The owner switches a pool robot on by pushing this part down 8 mm. It moves a magnet in front of a sealed wall. Origin: middle of the finger grip in the off position, on the back of the bezel; y up, z outward.

- Bezel: 2.4 mm thick, window 13.4 mm wide, from y 6.7 to −14.7, widening outward.
- Pocket behind it: 21 mm wide, from y 15.5 to −33.5, floor at z −5.1.
- Magnet: 6 × 3 mm, on the grip's axis. The switch's board lies at z −10.4.
- A foam ring, 19 mm outside, 9.5 mm inside and 4.5 mm thick, sits behind and gives 6 N of friction.
- The window must stay covered in both positions, to keep leaves out.
- Wet fingers, sun, chlorinated water, grit.
- Production: 30,000 a year.

Sun and chlorine point to ASA, and one small moulding can be grip, shutter and magnet holder at once.

The plate is 20.3 × 40.5 mm and 2 mm thick. It is long enough to cover the window at both ends of the travel, and leaves 0.25 mm at each end of the pocket. Its sides have about 0.35 mm of play, so that fine grit does not jam it.

The round grip is 12.6 mm across and stands 3.1 mm high. That is 0.7 mm proud of the bezel: enough for a wet fingertip, little enough to escape knocks.

Behind it, a 10 mm boss is bored 3.5 mm deep for the magnet, which puts the magnet 6.5 mm from the switch's board. The same boss holds the foam ring in place. The foam is squeezed from 4.5 to 3.1 mm between plate and pocket floor, and so presses the plate against the bezel. The boss stays 0.7 mm clear of the floor.

CAD program (CadQuery, mm):

```python
"""Slider. Up is off. The magnet is potted in its back; a foam pad under it gives the 6 N of friction that keep it set."""

import math
import cadquery as cq

DRAFT = 1
BEZEL_W = 25
BEZEL_H = 53
SLIDER_TRAVEL = 8


def lean(length, draft=DRAFT):
    return abs(length) * math.tan(math.radians(draft))


plate = (
    cq.Workplane("XY")
    .center(0, -SLIDER_TRAVEL / 2 - 1)
    .rect(BEZEL_W - 4.7, BEZEL_H - SLIDER_TRAVEL - 4.5)
    .extrude(-2)
    .edges("|Z")
    .fillet(6.8)
)
knob = (
    cq.Workplane("XZ")
    .polyline([(0, 0), (6.3, 0), (6, 2.2), (4, 2.9), (0, 3.1)])
    .close()
    .revolve(360, (0, 0, 0), (0, 1, 0))
)
boss = (
    cq.Workplane("XZ")
    .polyline([(0, -2), (5, -2), (5 - lean(2.4), -4.4), (0, -4.4)])
    .close()
    .revolve(360, (0, 0, 0), (0, 1, 0))
)
pocket = cq.Workplane("XY", origin=(0, 0, -4.4)).circle(6.1 / 2).extrude(4.4 - 0.9)

result = plate.union(knob).union(boss).cut(pocket)
```
